The tip of an instrument's arm is a channel open underneath, and a detector hung to one side twists it with 9 N m. This piece ties the two walls together there and covers a shaft coupling that must stay reachable for service. Seen from below, with the drive shaft's line as datum, the walls' lower edges run from 15 to 20.5 mm on one side and from 15 to 27.5 mm on the other. They have M3 threads at 17.75 and 21.25 mm, 6 and 39 mm back from the arm's end. The coupling fills the last 25 mm before that end. Two things pass close by. On the narrow wall's side, clamps that drop 4 mm below the walls while they are fitted come within 21 mm of the datum line. On the other side, a bracket that travels under the arm takes the room from 26.5 mm outward, and its stem stops 47 mm before the arm's end. Four are needed a year, for dry indoor use.

Twist makes the walls of an open channel slide lengthwise against each other. A flat plate screwed to both resists that in its own plane, where even thin sheet is stiff, so 3.04 mm of 5052-H32 is enough and needs no folds or ribs.

The blank is laser cut, 59 x 46 mm with 2 mm corners. It starts 44 mm before the arm's end and runs 15 mm past it, so the coupling is wholly covered. Four 3.4 mm holes take M3 screws; undoing them opens the way to the coupling.

The narrow wall is the tight spot. The plate stops flush with its outer side, which leaves only about 1 mm of metal beside those two holes. The screws do push toward that edge: the rows are 39 mm apart and the screws in a row 33 mm, so each pushes 39/33 = 1.2 times as hard across the arm as along it. With the plate on, the arm's section encloses about 39 x 60 mm, and 9 N m makes a shear of 9000 / (2 x 39 x 60) = 1.9 N/mm. Even if the plate alone had to carry that for all 550 mm of the channel, a screw would push across with 1.9 x 550 / 2 x 1.2 = 630 N. The metal beside the hole, 2 x 1.05 x 3.04 mm in shear at 110 N/mm², yields at 700 N, so I accept it.

The model, in CadQuery:

```python
"""Tie plate. It joins the channel's walls under the arm's tip, against twist, and covers the coupling.

x runs out along the arm, whose end is at x = 592. The drive shaft's line lies over y = 0, with the wider wall
toward +y, and z = 0 is the middle of the plate's thickness.
"""

import cadquery as cq

PLATE_T = 15
MID = PLATE_T / 2
ARM_FRONT = -20
ARM_REAR = 35
DOVE_DEEP = 7
CHANNEL_W = 30
TIE_X, TIE_REAR, TIE_T, TIE_SCREW_X = (548, 607), 33, 3.04, (553, 586)
CLEAR = {3: 3.4, 4: 4.5, 5: 5.5, 6: 6.6, 8: 9}

WALL = ARM_REAR - MID - CHANNEL_W / 2
TIE_FRONT = ARM_FRONT + DOVE_DEEP - MID
TIE_SPOTS = [(x, y) for x in TIE_SCREW_X for y in ((TIE_FRONT - CHANNEL_W / 2) / 2, (CHANNEL_W + WALL) / 2)]

tie = (
    cq.Workplane("XY", origin=(TIE_X[0], TIE_FRONT, 0))
    .box(TIE_X[1] - TIE_X[0], TIE_REAR - MID - TIE_FRONT, TIE_T, centered=(False, False, True))
    .edges("|Z")
    .fillet(2)
    .faces(">Z")
    .workplane(origin=(0, 0, 0))
    .pushPoints(TIE_SPOTS)
    .hole(CLEAR[3])
)

result = tie
```
